In a small track drive the belt pulls on the motor's shaft with about 22 N, 18 mm in front of the gearbox, and the gearbox should be spared that. This fixed piece centres the motor and holds a ball bearing of 4 x 9 x 4 mm round its 4 mm shaft. The datum is the inner face of a 3 mm plate, against which the motor's face lies. The plate has a 9 mm hole for this piece and two 3.4 mm holes 17 mm apart. The motor has a pilot 7 mm across and 2.5 mm high, and M3 threads 6 mm deep behind those holes. The wheel turns round the piece: its rim, with a 30.8 mm bore, begins at 7.2 mm, and its web at 17 mm. Two go into each robot, 4,000 a year.

The bearing belongs as close to the belt's line as the wheel allows. The nose therefore ends at 16 mm, 1 mm short of the web, which puts the bearing's middle at 14 mm, only 4 mm from the pull.

Motor and bearing must share one axis. I turn the piece from 6061 aluminium, and cut nose, flange, 7.05 mm bore and 8.99 mm bearing seat in one chucking. The bore fits the motor's pilot, and a spigot of 8.96 mm fits the plate. The spigot begins 0.3 mm inside the plate, so the motor bears on the plate and not on the sleeve.

The motor's own two screws clamp everything, so no others are needed. An M3 x 10 through the 2.5 mm flange and the plate reaches 4.5 mm into the motor. The screw heads set the other sizes: the nose is 11.2 mm across to pass between them, and the flange 23 mm to carry them. The nose keeps a 1.1 mm wall round the bearing.

The model, in CadQuery:

```python
"""Drive sleeve."""

import cadquery as cq

M3_CLEAR = 3.4
PLATE_T = 3
DRIVE_BEARING = (4, 9, 4)  # 684ZZ
SLEEVE_PILOT, SLEEVE_FLANGE, SLEEVE_NOSE = 9, (23, 2.5), (11.2, 16)
SLEEVE_PRESS = 0.01
MOTOR_PILOT = (7, 2.5)
MOTOR_HOLES = 17


def half_section(points):
    """Radii and heights, to be revolved about z."""
    return cq.Workplane("XZ").polyline(points).close()


DRIVE_SEAT = SLEEVE_NOSE[1] - DRIVE_BEARING[2]


def sleeve_profile():
    bore, pilot, flange, nose = MOTOR_PILOT[0] / 2 + 0.025, SLEEVE_PILOT / 2 - 0.02, SLEEVE_FLANGE[0] / 2, SLEEVE_NOSE[0] / 2
    top, end, seat = PLATE_T + SLEEVE_FLANGE[1], SLEEVE_NOSE[1], (DRIVE_BEARING[1] - SLEEVE_PRESS) / 2
    return [(bore, 0.3), (pilot - 0.3, 0.3), (pilot, 0.6), (pilot, PLATE_T), (flange, PLATE_T), (flange, top - 0.3), (flange - 0.3, top), (nose, top), (nose, end - 0.2), (nose - 0.2, end),
            (seat + 0.3, end), (seat, end - 0.3), (seat, DRIVE_SEAT), (bore, DRIVE_SEAT)]


sleeve = (
    half_section(sleeve_profile())
    .revolve(360, (0, 0, 0), (0, 1, 0))
    .faces(">Z")
    .workplane(origin=(0, 0, 0))
    .rarray(MOTOR_HOLES, 1, 2, 1)
    .hole(M3_CLEAR)
)

result = sleeve
```
